- Outer wall of a round robot base, lowered over the finished frame. Lifting and docking forces go into the frame.
- Datum: floor, centre; y rearward, z up, in mm; angles from the front.
- Frame plate: top at z 311, M3 threads at radius 183, at 66, 108, 146, 214, 252 and 294°.
- Deck edge: z 314.3, radius 197, dipping to 287 in front between two lights at ±46°.
- Skirt edge: z 26, radius 199; behind y 42 it rises to 76.
- Bumper: up to z 66, ends at y −66, moves 6 rearward.
- Side panels: centred on y 7, 102 wide at the top, up to z 251.
- Door: 127 to 233°, z 104 to 295.
- Front views: 172 x 18 at z 212, behind a pane of 177 x 23 in a frame of 198 x 43; 57 x 7 at z 136, behind a pane of 62 x 12; 35 square at x ±61, z 101; also at ±45°, 11 x 20 as seen from the front.
- Fascia: bonded on round the views at z 101, 55 high, to ±53°.
- Rear, z 90: view 57 x 7, behind a pane of 62 x 12; contacts at 160 and 200°, with 15 mm heads outside the wall, on 8 mm necks that are 4.2 long and stand on the frame.
- 1,000 a year.

So many openings in one round wall suit a moulding: white ABS, 3 mm thick, shaped with slides for the front, the doorway and both sides. The wall shrinks from a radius of 200 mm at the foot to 197 mm at the top. This 0.6° of draft meets the deck, and the skirt where that rises at the rear.

It hangs from an inward flange, 3 mm thick, that lies on the frame plate and reaches in to a radius of 176 mm. The flange stops short of the front, where the deck dips and the lights sit.

Door, panels, skirt and bumper each get a 0.5 mm seam; the bumper's opening also has its 6 mm of travel. Round the views, seats 1.5 mm deep take the bonded panes and trim.

A moulding this large scatters as it shrinks, so the six screw holes are drilled afterwards, 3.6 mm for M3. The two 9 mm contact holes are drilled too; they clear the necks, which stand on the frame and are longer than the wall is thick, so the dock does not push on the shell.

The model, in build123d:

```python
"""Shell."""

from functools import cache
from math import cos, degrees, radians, sin, tan
from build123d import *

SIDES = (1, -1)  # the robot's left, its right
WALL = 3
SEAM = 0.5
SHUT_OFF = 3.5  # the lean of an edge along which a mould's parting climbs
GATE_POCKET = (8, 0.7)  # room over the edge of an inlay for the vestige of its gate: width, height
BODY_R, BODY_DRAFT = 200, 0.6
OUTSIDE = BODY_R + 30  # where cuts through the body begin
SHELL_Z = 26.5
SHELL_TOP = 314
FLANGE_R, FLANGE_ROOT, SHELL_SCREW_R, SHELL_SCREW_ANGLES = 176, 3, 183, (66, 108, 146, 214, 252, 294)
SHELL_HOLE = 3.6
DIP_Z, LIGHT_ANGLE, LIGHT_W = 287, 46, 28
FACET_ANGLE, FACET_DEPTH = 42.5, 0.5  # a flat that runs down from each light to the fascia
INLAY, LEDGE = 1.5, 4  # depth of the seats for windows, lights and fascia, and the rim that the lights are bonded to
WINDOW_Z = 212
FRAME_SIZE = (198, 43, 10)
PANE_SIZE = (177, 23, 3)
SLOT_Z, SLOT_SIZE = 136, (62, 12, 3)
FASCIA_Z, FASCIA_H, FASCIA_ANGLE = 101, 55, 53
SONAR_X = 61
SONAR_OPENING = (35, 35, 5)
CORNER_ANGLE = 45
PANEL_Y, PANEL_W, PANEL_TOP, PANEL_CORNER = 7, 104, 251, 20
REAR_Y, REAR_TOP, REAR_CORNER = 42, 76, 10
DOOR_ANGLE = 53
DOOR_Z = (104, 295)
DOOR_CORNER = 10
BUMPER_Z = (27, 66)
BUMPER_END = -66
BUMPER_TRAVEL = 6
TOP_TOP = SHELL_TOP - WALL
CONTACT_ANGLE = 20
DOCK_Z = 90
CONTACT_ANGLES = (180 - CONTACT_ANGLE, 180 + CONTACT_ANGLE)
CONTACT_HOLE = 9
CUT, KEEP = Mode.SUBTRACT, Mode.INTERSECT


def slope(angle):
    return tan(radians(angle))


def around(r, angle):
    """The point at radius r, so many degrees from the front toward the left side."""
    return r * sin(radians(angle)), -r * cos(radians(angle))


def facing(angle, r=0):
    """An upright plane at radius r that looks outward; its y is the height above the floor."""
    return Plane((*around(r, angle), 0), x_dir=around(1, angle + 90), z_dir=around(1, angle))


def body_r(z):
    return BODY_R - (z - SHELL_Z) * slope(BODY_DRAFT)


def turned(points, mode=Mode.ADD, rounds=()):
    """Revolves an outline of (radius, z) about Z; rounds lists (point, radius)."""
    with BuildSketch(Plane.XZ, mode=Mode.PRIVATE) as section:
        Polygon(*points, align=None)
        for point, r in rounds:
            fillet(section.vertices().sort_by_distance((*point, 0))[0], r)
    return revolve(section.sketch, axis=Axis.Z, mode=mode)


def skin(outer, inner, mode=Mode.ADD, z=(0, SHELL_TOP)):
    """The layer between two depths under the body's surface."""
    return turned([(body_r(h) - depth, h) for depth, h in ((inner, z[0]), (outer, z[0]), (outer, z[1]), (inner, z[1]))], mode)


def ring(inner, outer, z0, z1, mode=Mode.ADD):
    return turned([(inner, z0), (outer, z0), (outer, z1), (inner, z1)], mode)


def drill(plane, points, d, depth, mode=CUT, taper=0):
    """Holes that go from the plane against its normal; with Mode.ADD, round bosses."""
    with BuildSketch(plane, mode=Mode.PRIVATE) as circles:
        with Locations(*points):
            Circle(d / 2)
    return extrude(circles.sketch, amount=-depth, taper=taper, mode=mode)


def opening(plane, points, size, depth, mode=CUT, grow=0, taper=0):
    """Rectangles (width, height, corner radius) that go from the plane against its normal."""
    with BuildSketch(plane, mode=Mode.PRIVATE) as shapes:
        with Locations(*points):
            RectangleRounded(size[0] + 2 * grow, size[1] + 2 * grow, max(size[2] + grow, 0.8))
    return extrude(shapes.sketch, amount=-depth, taper=taper, mode=mode)


def prism(plane, points, depth, mode=Mode.ADD, corner=0, rounds=(), grow=0, taper=0):
    """An outline that goes from the plane against its normal; corner rounds all its corners, rounds lists (point, radius)."""
    with BuildSketch(plane, mode=Mode.PRIVATE) as outline:
        Polygon(*points, align=None)
        if corner:
            fillet(outline.vertices(), corner)
        for point, r in rounds:
            fillet(outline.vertices().sort_by_distance((*point, 0))[0], r)
        if grow:
            offset(amount=grow)
    return extrude(outline.sketch, amount=depth, dir=-plane.z_dir, taper=taper, mode=mode)


def block(x, y, z, mode=Mode.ADD):
    """A box between two values on each axis."""
    with Locations((sum(x) / 2, sum(y) / 2, sum(z) / 2)):
        return Box(abs(x[1] - x[0]), abs(y[1] - y[0]), abs(z[1] - z[0]), mode=mode)


def level(z):
    return Plane.XY.offset(z)


def front(y):
    """A plane across y, seen from the front: x, z."""
    return Plane.XZ.offset(-y)


def flank(x):
    """A plane across x, seen from the left side: y, z."""
    return Plane.YZ.offset(x)


def band(middle, half, z, r, corner):
    """A patch of a ring round Z, half degrees to each side of middle, with radial edges and round corners."""
    with BuildPart() as patch:
        with BuildSketch(Plane((0, 0, 0), x_dir=around(1, middle - half), z_dir=around(1, middle - half - 90))):
            Polygon((r[0], z[0]), (r[1], z[0]), (r[1], z[1]), (r[0], z[1]), align=None)
        revolve(axis=Axis.Z, revolution_arc=2 * half)
        fillet([e for e in patch.edges().filter_by(GeomType.LINE) if abs(e.length - (r[1] - r[0])) < 0.01], corner)
    return patch.part


def light_outline(grow):
    """The left light, slanted like the end of the deck's dip."""
    lean = LIGHT_W / (SHELL_TOP - DIP_Z)
    low, high = DIP_Z - grow, SHELL_TOP + 2
    return [(u + (z - DIP_Z) * lean, z) for u, z in ((-LIGHT_W - 1.4 * abs(grow), low), (1.4 * grow, low), (1.4 * grow, high), (-LIGHT_W - 1.4 * abs(grow), high))]


@cache
def dip(grow, out=210):
    """The part of the front where the deck reaches down, between the two lights, as far as the radius out."""
    low = DIP_Z - grow
    with BuildPart() as p:
        prism(facing(LIGHT_ANGLE, out), [(-LIGHT_W + 0.4 * grow, low), (1.4 * grow + 2, SHELL_TOP + 2), (150 - out, SHELL_TOP + 2), (150 - out, low)], out - 170)
        mirror(about=Plane.YZ)
        block((-105, 105), (-out, -150), (low, SHELL_TOP + 2))
    return p.part


def inlay_r(z):
    """Inner and outer radius of a bonded inlay at that height."""
    r = round(body_r(z), 1)
    return r - INLAY, r


def gate_pocket(top, mode):
    """Widens the seam over the middle of an inlay whose upper edge is at top."""
    half, high = GATE_POCKET[0] / 2, top + GATE_POCKET[1]
    prism(front(-210), [(-half - 2, high - 2), (half + 2, high - 2), (half, high), (-half, high)], 20, mode)


@cache
def window_seat(z, size):
    with BuildPart() as p:
        opening(front(-210), [(0, z)], size, 60, Mode.ADD, grow=0.2)
        gate_pocket(z + size[1] / 2, Mode.ADD)
        ring(inlay_r(z)[0], 220, z - 40, z + 40, KEEP)
    return p.part


def fascia_band(outer, gap):
    return band(0, FASCIA_ANGLE + degrees(gap / BODY_R), (FASCIA_Z - FASCIA_H / 2 - gap, FASCIA_Z + FASCIA_H / 2 + gap), (inlay_r(FASCIA_Z)[0], outer), 12 + gap)


def fascia_seat():
    with BuildPart() as p:
        gate_pocket(FASCIA_Z + FASCIA_H / 2, Mode.ADD)
        ring(inlay_r(FASCIA_Z)[0], 205, 0, SHELL_TOP, KEEP)
        add(fascia_band(210, 0.3))
    return p.part


def door_band(gap, inner=190):
    return band(180, DOOR_ANGLE + degrees(gap / BODY_R), (DOOR_Z[0] - gap, DOOR_Z[1] + gap), (inner, 210), DOOR_CORNER + gap)


def panel_outline(gap):
    """Corners and rounds of the side panels, which widen toward the floor."""
    top, foot = PANEL_W / 2 - 1 + gap, PANEL_W / 2 - 1 + gap + PANEL_TOP * slope(BODY_DRAFT)
    corners = [(PANEL_Y + top, PANEL_TOP + gap), (PANEL_Y - top, PANEL_TOP + gap)]
    return [(PANEL_Y - foot, 0), (PANEL_Y + foot, 0), *corners], [(c, PANEL_CORNER + gap) for c in corners]


def panel_prism(gap, mode):
    """Outline of the side panels, through the whole body."""
    outline, rounds = panel_outline(gap)
    prism(flank(OUTSIDE), outline, 2 * OUTSIDE, mode, rounds=rounds)


def rear_prism(gap, mode):
    """Outline of the rear wall of the skirt, through the whole body."""
    corner = (REAR_Y - gap, REAR_TOP + gap)
    prism(flank(OUTSIDE), [(REAR_Y - gap - REAR_TOP * slope(SHUT_OFF), 0), (OUTSIDE, 0), (OUTSIDE, REAR_TOP + gap), corner], 2 * OUTSIDE, mode, rounds=[(corner, REAR_CORNER + gap)])


def shell_openings(mode):
    """Room for the side panels, the skirt and the bumper."""
    panel_prism(SEAM, mode)
    rear_prism(SEAM, mode)
    leg = BUMPER_END + BUMPER_TRAVEL + SEAM
    prism(flank(OUTSIDE), [(-OUTSIDE, 0), (leg + 1, 0), (leg, BUMPER_Z[1] + SEAM), (-OUTSIDE, BUMPER_Z[1] + SEAM)], 2 * OUTSIDE, mode)


def shell_windows(mode):
    """What the sensors look through."""
    opening(front(180), [(0, DOCK_Z)], SLOT_SIZE, 30, mode, -2.5)
    opening(front(-210), [(0, WINDOW_Z)], PANE_SIZE, 60, mode, -2.5)
    opening(front(-210), [(0, SLOT_Z)], SLOT_SIZE, 30, mode, -2.5)
    opening(front(-210), [(s * SONAR_X, FASCIA_Z) for s in SIDES], SONAR_OPENING, 40, mode, 0.5)
    opening(front(-210), [(s * around(BODY_R - 2, CORNER_ANGLE)[0], FASCIA_Z) for s in SIDES], (11, 20, 3), 90, mode)


def facet(angle):
    """A shallow flat on the shell, from the fascia up to a light."""
    low, high = FASCIA_Z + FASCIA_H / 2 - 1, DIP_Z + 1
    plane = Plane((*around(LIGHT_W / 2 + 2, angle - 90), 0), x_dir=around(1, angle), z_dir=around(1, angle - 90))
    prism(plane, [(body_r(low) - FACET_DEPTH, low), (OUTSIDE, low), (OUTSIDE, high), (body_r(high) - FACET_DEPTH, high)], LIGHT_W + 4, CUT)


REAR_SLOT = Rot(0, 0, 180) * Pos(0, inlay_r(SLOT_Z)[1] - inlay_r(DOCK_Z)[1], DOCK_Z - SLOT_Z)  # the window that the robot docks by


@cache
def make_shell(drilled=True):
    with BuildPart() as p:
        root = (body_r(TOP_TOP) - WALL, TOP_TOP)
        turned([(body_r(SHELL_Z), SHELL_Z), (body_r(SHELL_TOP), SHELL_TOP), (FLANGE_R, SHELL_TOP), (FLANGE_R, TOP_TOP), root, (body_r(SHELL_Z) - WALL, SHELL_Z)], rounds=[(root, FLANGE_ROOT)])
        with BuildPart(mode=CUT):  # the flange ends behind the lights
            skin(WALL, 60, z=(SHELL_Z, SHELL_TOP + 1))
            block((-210, 210), (-100, 210), (0, 400), CUT)
        add(dip(0), mode=CUT)
        with BuildPart(mode=CUT):  # seats of the lights
            prism(facing(LIGHT_ANGLE, 210), light_outline(0.1), 30)
            skin(-5, INLAY, KEEP, (0, SHELL_TOP + 2))
            prism(facing(LIGHT_ANGLE, 210), light_outline(-LEDGE), 30)
            mirror(about=Plane.YZ)
        add([window_seat(WINDOW_Z, FRAME_SIZE), window_seat(SLOT_Z, SLOT_SIZE), REAR_SLOT * window_seat(SLOT_Z, SLOT_SIZE), fascia_seat(), door_band(SEAM)], mode=CUT)
        for s in SIDES:
            facet(s * FACET_ANGLE)
        shell_windows(CUT)
        shell_openings(CUT)
        if drilled:
            drill(level(SHELL_TOP), SHELL_SCREWS, SHELL_HOLE, WALL)
            for angle in CONTACT_ANGLES:
                drill(facing(angle, BODY_R + 2), [(0, DOCK_Z)], CONTACT_HOLE, 8)
    return p.part


SHELL_SCREWS = [around(SHELL_SCREW_R, a) for a in SHELL_SCREW_ANGLES]

result = make_shell()
```
